One swinging lever of an air gripper needs an axle, 40,000 a year in all. The aluminium housing is 27.6 mm thick with a 4 mm hole right through, made before 25 µm of hard anodising; midway, an 11 mm slot holds the lever, whose hub is 10.7 mm wide with a 4 mm bore and presses on the axle with up to 210 N while rocking through 24.5° as often as 180 times a minute. An M3 set screw bears on the axle from the side, 10.5 mm from its middle, and neither end may stand above the housing, which bolts flat to a machine; the joint is greased at assembly and must come apart for service.

Strength is no problem here: 210 N spread over the 11 mm slot bends the axle by 210 × 11/8 = 289 N mm, or 47 MPa. Wear decides, so I use 420 stainless, hardened and ground, with under 6 MPa of pressure in the lever's bore.

A plain pin is enough. Its diameter of 3.97 mm leaves 0.03 mm in the lever's bore for grease. In the housing's holes the coat can take 0.025 mm of that, so they must be masked or held close if the pin is to drop in by hand. At 27.4 mm long it stays 0.1 mm below each broad face when it is centred. Both ends have a 0.3 mm chamfer, so either can go in first.

It has no groove or flat for the set screw, which simply clamps it, so it needs no turning to line up. Endways it can slide until the screw is tight, and more than 0.1 mm off the middle would bring one end above the housing. So lay the housing on a flat plate and push the pin down to the plate before tightening: it then lies level with the lower face and 0.2 mm below the upper one. The blank is cropped and chamfered on a header, which is faster than turning, then ground centreless after hardening, nitrided and blackened.

CAD program (CadQuery, mm):

```python
"""Lever shaft."""

import cadquery as cq

EDGE = 0.3  # edge break and lead-in
PIVOT_D = 4
SHAFT_D = PIVOT_D - 0.03
SHAFT_L = 27.4
diameter = SHAFT_D
length = SHAFT_L

result = (
    cq.Workplane("XY")
    .circle(diameter / 2)
    .extrude(length)
    .edges("%CIRCLE")
    .chamfer(EDGE)
)
```
